Anyone near a robotic mower must be able to stop it with a slap from above, and this is the button they hit. Datum: console surface, midway between two guides, y aft, mm.
- Guides: tubes 12.4 across at x = ±14, up to z = 24. In them run 6 mm steel pins, whose tips end at z = 39.5 and carry the button.
- Springs: one round each guide, 15.4 across, 48 long when free, 0.42 N/mm. Together they should press with 6 N at rest.
- Travel: 5, with a firm end.
- Magnet: 6 across, 3 high, at (0, −12), lower face at z = −2.2 at rest, in an 11 mm well.
- Room: x = ±55, y = −50 to 43, top below z = 50.
- Blow: 200 N anywhere on top.
- Red, easy to find, rain and sun.
- One per mower, 20,000 a year.

To give 3 N each, the springs must be shortened by about 7.5 mm, so the button's roof lies 40.5 mm above the console. They push with about 10 N when it is fully pressed.

It is a hollow wedge, injection moulded in red ASA, which keeps its colour in the sun. The roof is 2.5 mm thick, and 3.5 mm under a raised pad in the middle. The body is 70 mm wide at its foot, and a wing at each front corner brings it to 90 mm, a broad target for a hand. Eight grooves mark the front.

The rim stands 5 mm above the console and lands on it at full travel, so a 200 N blow goes down the walls, not into pins or springs. The pins' bosses stay 0.5 mm clear of the guides at that point.

The pins' seats are moulded small and drilled to 5.9 mm, so the two press fits stay true and parallel. A long post brings the magnet down into its well.

The part in build123d (millimetres):

```python
"""Stop button, in the mower's own coordinates: the brief's datum lies at (0, -15, 188)."""

import math
from build123d import *

STOP_Z = 193
STOP_TOP = 231
STOP_BASE = [(24, -42), (35, 16)]
STOP_CROWN = [(21, -39), (30, 9)]
STOP_WING, STOP_GROOVES = (45, -41), 8
STOP_PINS = [(-14, -15), (14, -15)]
STOP_MAGNET = (0, -27)
STOP_PIN_D = 6
STOP_MAGNET_Z, STOP_BOSS_Z, STOP_SEAT_Z, STOP_ROOF = 185.8, 217.5, 227.5, STOP_TOP - 2.5
STOP_SEAT_D = 5.9
UP = Vector(0, 0, 1)


def tan(degrees):
    return math.tan(math.radians(degrees))


def mirrored(half):
    return [*half, *((-x, y) for x, y in reversed(half))]


def peg(d, z0, z1, at=(0, 0), draft=0.6):
    """A round post, or the core of a hole: d across at z0, narrowing toward z1."""
    plane = Plane((*at, z0), x_dir=(1, 0, 0), z_dir=(0, 0, z1 - z0))
    if not draft:
        return Solid.make_cylinder(d / 2, abs(z1 - z0), plane)
    return Solid.make_cone(d / 2, d / 2 - abs(z1 - z0) * tan(draft), abs(z1 - z0), plane)


def drafted(face, z0, z1, draft):
    """A face of the XY plane, run from z0 to z1 and narrowing on its way."""
    face, way = face if face.normal_at().Z > 0 else -face, UP * abs(z1 - z0)
    body = Solid.extrude_taper(face, way, draft) if draft else Solid.extrude(face, way)
    return (body if z1 > z0 else body.mirror(Plane.XY)).translate(UP * z0)


def block(w, l, r, z0, z1, at=(0, 0), draft=1.0):
    """A box with round corners: w by l at z0, narrowing toward z1."""
    with BuildSketch() as plan:
        RectangleRounded(w, l, r)
    return drafted(plan.sketch.face(), z0, z1, draft).translate((*at, 0))


def tapered(outline0, z0, outline1, z1):
    return Solid.make_loft([Wire.make_polygon([(x, y, z) for x, y in outline]) for outline, z in ((outline0, z0), (outline1, z1))], ruled=True)


def turned(profile, at=(0, 0)):
    """A body of revolution about an upright axis, from (r, z) corners."""
    return Solid.revolve(Face(Wire.make_polygon([(r, 0, z) for r, z in profile])), 360, Axis.Z).translate((*at, 0))


def stop_room(less):
    """The stop button's outside drawn in by less: a wedge with a wing at each front corner."""
    shrunk = lambda half: mirrored([(half[0][0] - less * 1.2, half[0][1] + less * 1.7), (half[1][0] - less * 1.2, half[1][1] - less)])
    wing_foot = [(STOP_WING[0] - less * 1.6, STOP_WING[1] + less * 1.2), (STOP_BASE[1][0] - 3 - less * 1.2, STOP_BASE[1][1] - 5 - less)]
    wing_top = [(STOP_CROWN[0][0] - less * 1.6, STOP_CROWN[0][1] + 0.5 + less * 1.2), (STOP_CROWN[0][0] - 1 - less * 1.6, STOP_CROWN[0][1] + 5 + less * 1.2)]
    with BuildPart() as room:
        add(tapered(shrunk(STOP_BASE), STOP_Z, shrunk(STOP_CROWN), STOP_TOP - less))
        fillet([e for e in room.edges() if e.center().Z > STOP_Z + 1], 3 - less * 0.7)
        add(tapered(mirrored(wing_foot), STOP_Z, mirrored(wing_top), STOP_TOP - 5 - less * 0.4))
    return room.part


def stop_grooves(y0):
    """Upright grooves in the button's front, run out to y0."""
    pitch = 2 * STOP_CROWN[0][0] / (STOP_GROOVES + 1)
    groove = lambda x, y: [(x - 1.3, y0), (x + 1.3, y0), (x + 1.3, y + 2.2), (x - 1.3, y + 2.2)]
    return [tapered(groove(x, STOP_BASE[0][1]), STOP_Z + 2, groove(x, STOP_CROWN[0][1]), STOP_TOP - 4) for x in (pitch * (k - (STOP_GROOVES - 1) / 2) for k in range(STOP_GROOVES))]


outside, room = stop_room(0), stop_room(STOP_TOP - STOP_ROOF)
with BuildPart() as button:
    add([outside, tapered(mirrored([(17.5, -35), (23, 1)]), STOP_TOP - 1, mirrored([(16.5, -34), (22, 0)]), STOP_TOP + 1)])
    add([room, *stop_grooves(-50)], mode=Mode.SUBTRACT)
    add(block(8, 2, 0.5, STOP_Z, STOP_Z + 2.5, (0, STOP_BASE[1][1] - 1)))  # a land for the gate
    # Bosses of the guide pins, under the middle of the crown, and the post of the magnet, whose south pole points down
    add([peg(STOP_PIN_D + 5, STOP_BOSS_Z, STOP_ROOF + 1, at, -0.6) for at in STOP_PINS] + [peg(9.4, STOP_MAGNET_Z, STOP_ROOF + 1, STOP_MAGNET, -0.6)])
    add([turned([(0, STOP_BOSS_Z), (STOP_SEAT_D / 2, STOP_BOSS_Z), (STOP_SEAT_D / 2, STOP_SEAT_Z), (0, STOP_SEAT_Z + STOP_SEAT_D / 2 / tan(59))], at) for at in STOP_PINS], mode=Mode.SUBTRACT)
    add([peg(6.2, STOP_MAGNET_Z, STOP_MAGNET_Z + 3, STOP_MAGNET, 0), peg(5.3, STOP_MAGNET_Z, STOP_ROOF, STOP_MAGNET)], mode=Mode.SUBTRACT)

result = button.part
```
